This is the core of a small figure's nodding head; everything else on the head is attached to it. The datum is the nod axis, running left to right below it. Two cheek plates, whose inner faces are 14 mm apart, cover its sides and carry the pivots. A fixed chin reaches up to 5.2 mm from the axis as the head swings, and the tip of a drive rod behind it to 4.2 mm. A beret sits on top, tilted 18 degrees sideways, with its seat 26.5 mm above the axis and 6.5 mm behind it. The beret is 10 mm thick, on a 3 mm stalk 21 mm long that shows 4.5 mm above it.

On the front go a nose, from 6.2 to 22.7 mm up, and two 6.5 mm eyes, 5.2 mm off the middle and 19.3 mm up. We need 3,000 yearly, light and paintable.

A sawn block is enough, because the cheeks do the bearing work. It is pine, light and easily painted, cut from strip with the grain upright.

The width is the 14 mm between the cheeks. The underside lies 5.7 mm above the nod axis, which clears the chin by 0.5 mm and the rod's tip by 1.5. From front to back the block is 20 mm, centred under the beret.

The top is sawn at 18°, so the beret's tilt comes from the cut and not from the pupil's eye. Over 14 mm of width, one side ends 4.5 mm higher than the other. Even the low side, 24.2 mm up, stays above nose and eyes.

The stalk's hole is drilled square to the slope. Of the 21 mm, 10 lie in the beret and 4.5 show, so the hole is 6.5 deep, and 3.1 mm wide for glue. Edges are rounded by only 0.3 mm, to keep the joints with the cheeks tight.

CAD program (FreeCAD, mm):

```python
"""Face block."""

import math

import FreeCAD as App
import Part
from FreeCAD import Vector

PIN_GLUE = 3.1
LEAD = 0.3  # lead-in on pins and holes
CROSS_PIN = 21
FACE_W = 14
HEAD_D = 20
HEAD_FRONT = -3.5
MOUTH_UP = 5.7
CROWN = 26.5
CROWN_SLOPE = 18
BERET_T = 10
STALK = 4.5
CROWN_TOP = App.Placement(
    Vector(0, HEAD_FRONT + HEAD_D / 2, CROWN),
    App.Rotation(Vector(0, 1, 0), -CROWN_SLOPE),
)


def socket(point, way, depth, d=PIN_GLUE):
    """A hole's cutter with a lead-in, going one way from a point on a flat face."""
    hole = Part.makeCylinder(d / 2, depth, point, way)
    lead_in = Part.makeCone(d / 2 + LEAD, d / 2, LEAD, point, way)
    return hole.fuse(lead_in)


rise = FACE_W / 2 * math.tan(math.radians(CROWN_SLOPE))
profile = Part.makePolygon([
    Vector(-FACE_W / 2, HEAD_FRONT, MOUTH_UP),
    Vector(FACE_W / 2, HEAD_FRONT, MOUTH_UP),
    Vector(FACE_W / 2, HEAD_FRONT, CROWN + rise),
    Vector(-FACE_W / 2, HEAD_FRONT, CROWN - rise),
    Vector(-FACE_W / 2, HEAD_FRONT, MOUTH_UP),
])
face = Part.Face(profile).extrude(Vector(0, HEAD_D, 0))
face = face.makeFillet(LEAD, face.Edges)
down = CROWN_TOP.Rotation.multVec(Vector(0, 0, -1))
face = face.cut(socket(CROWN_TOP.Base, down, depth=CROSS_PIN - BERET_T - STALK))

result = face
Part.show(result)
```
